- Joins a hot motor housing (about 103 °C) to an aluminium sensor pod that should stay below 65 °C, and carries the sensor board.
- Origin on the magnet shaft's axis; x across, y up. The field moves past at 3 m/s, so conducting material here would brake the carriage.
- Housing face: x ±17.5, y −12.5 to 13.5; bore 20.4 mm, free for 2 mm.
- Pod rim: x −17.5 to 33, y −12.5 to 13; walls 2 mm at the sides, 1.5 mm above and below, with a post round each screw that reaches 2.9 mm from its axis.
- Housing and pod stand 9 mm apart.
- Four M3 screws run from pod to housing at x ±14.5, y −9.5 and 10.5.
- Passing through: a 13.8 mm tube on the axis; a wiring board with its connector, x −10.3 to −0.3, y −10.5 to −7.7; two thin thermistor leads near x 9, y −8.
- Sensor board: 3 mm off the pod side, M2 screws at x 21.6, y −7 and 7.5.
- Customers may add an M3 home flag on top, at x 26.5.
- 300 a year.

Eddy currents rule out metal, and the heat calls for a plastic that stays stiff when hot. PBT-GF30 does both. At 300 a year it is milled from plate in two set-ups, with the flag's M3 hole tapped in a jig.

Through 9 mm, over the 35 × 25.5 mm that touches the housing, the plastic passes at most 0.27 × 890 × 10⁻⁶ / 0.009 = 0.03 W/K.

Each side locates its neighbour. A 20.35 mm spigot, 2 mm long, enters the housing's bore. On the other face a land 1 mm high fits inside the pod's walls with 0.1 mm of play. Two bosses, 3 mm high from the same face, carry the board and are tapped M2.

The middle hole is 14.1 mm, so the tube passes without being loaded. A window of 11.4 × 6 mm lets the wiring board through with its connector already soldered on, and a 2 mm hole takes the thermistor's leads.

The part in CadQuery (millimetres):

```python
"""Blue plate. Origin: the face that lies on the housing."""

import math
import cadquery as cq

PITCH = {2: 0.4, 2.5: 0.45, 3: 0.5, 4: 0.7, 6: 1.0, 16: 1.5}
CLEAR = {2: 2.4, 2.5: 2.9, 3: 3.4, 4: 4.5}
RUN_OUT = 3  # pitches of drilled hole under a blind thread
LEAD_IN = 0.3
WIDTH = 50
HEIGHT = 54
HOUSING_W = 35
BOTTOM, TOP = -12.5, 13.5  # underside and load face, from the shaft's axis
MID = (BOTTOM + TOP) / 2
SPIGOT_D, SPIGOT_L = 20.35, 2  # centres the plate in the housing's bore
TIES = [(x, MID + y) for x in (-14.5, 14.5) for y in (-10, 10)]  # the pod's four screws
LINER_FREE_D = 14.1
PLATE_T, PLATE_X, COVER_TOP, COVER_R, PLATE_BEVEL = 9, 33.5, 13, 0.8, 1
FLAG_X = 26.5
FLAG_TAP = 5
LAND_H, LAND_PLAY, BOSS_D, BOSS_H = 1, 0.1, 4.6, 3  # the land pilots the pod; bosses carry the board
WINDOW_XS, WINDOW_FLOOR, WINDOW_ROOF, WINDOW_R = (-11, 0.4), -11, -5, 1.4  # passes over the wiring board and its connector
PTC_WAY, PTC_WAY_D = (9, -7.9), 2  # for the thermistor's leads
POD_X = 33
POD_SIDE = 2
POD_WALL = 1.5
ROOM_R = 2.7
POST_R = 2.9
POST_ROUND = 1
BOARD_TAP = 5.5
BOARD_SCREWS = [(21.6, -7), (21.6, 7.5)]


def span(x0, x1, y0, y1, height, both=False):
    """A block between two x and two y."""
    return (
        cq.Workplane("XY")
        .center((x0 + x1) / 2, (y0 + y1) / 2)
        .rect(abs(x1 - x0), abs(y1 - y0))
        .extrude(height, both=both)
    )


def tapped(body, face, points, d, depth):
    """Blind threads with their tap drill's run-out."""
    return (
        body.copyWorkplane(face)
        .pushPoints(points)
        .hole(d, depth)
        .pushPoints(points)
        .hole(d - PITCH[d], depth + RUN_OUT * PITCH[d])
    )


def spigot():
    """The pilot that enters the housing's bore, below z = 0."""
    return cq.Workplane("XY").circle(SPIGOT_D / 2).extrude(-SPIGOT_L).faces("<Z").edges().chamfer(LEAD_IN)


def room(height, play=0):
    """The pod's inside, round the posts that its screws run in."""
    left, right = -HOUSING_W / 2 + POD_SIDE + play, POD_X - POD_SIDE - play
    low, high, post = BOTTOM + POD_WALL + play, COVER_TOP - POD_WALL - play, POST_R + play
    body = span(left, right, low, high, height)
    for x, y in TIES:
        body = body.cut(
            span(x - post if x > 0 else -WIDTH, x + post, y - math.copysign(post, y), math.copysign(HEIGHT, y), height)
        )
    body = body.edges("|Z exc (<X or >X or <Y or >Y)").fillet(POST_ROUND)
    return body.edges("|Z and (<X or >X or <Y or >Y)").fillet(ROOM_R - play)


plate = span(-HOUSING_W / 2, PLATE_X, BOTTOM, COVER_TOP, PLATE_T).edges("|Z").fillet(COVER_R)

# the outer rear edge is bevelled
bevel = (
    cq.Workplane("XZ")
    .polyline([(PLATE_X - PLATE_BEVEL, 0), (PLATE_X, 0), (PLATE_X, PLATE_BEVEL)])
    .close()
    .extrude(HEIGHT, both=True)
)
bosses = (
    cq.Workplane("XY", origin=(0, 0, PLATE_T))
    .pushPoints(BOARD_SCREWS)
    .circle(BOSS_D / 2)
    .extrude(BOSS_H)
)
plate = (
    plate.cut(bevel)
    .union(spigot())
    .union(room(LAND_H, LAND_PLAY).translate((0, 0, PLATE_T)))
    .union(bosses)
)

boss_face = cq.Workplane("XY", origin=(0, 0, PLATE_T + BOSS_H))
plate = tapped(plate, boss_face, BOARD_SCREWS, 2, BOARD_TAP)
plate = (
    plate.copyWorkplane(boss_face)
    .pushPoints([(0, 0)])
    .hole(LINER_FREE_D)
    .faces("<Z")
    .edges(cq.selectors.RadiusNthSelector(0))
    .chamfer(LEAD_IN)
)

window = span(*WINDOW_XS, WINDOW_FLOOR, WINDOW_ROOF, 2 * PLATE_T, both=True).edges("|Z").fillet(WINDOW_R)
plate = (
    plate.cut(window)
    .copyWorkplane(boss_face)
    .pushPoints([PTC_WAY])
    .hole(PTC_WAY_D)
    .pushPoints(TIES)
    .hole(CLEAR[3])
)

flag_face = cq.Workplane("ZX", origin=(FLAG_X, COVER_TOP, PLATE_T / 2))
plate = tapped(plate, flag_face, [(0, 0)], 3, FLAG_TAP)

result = plate
```
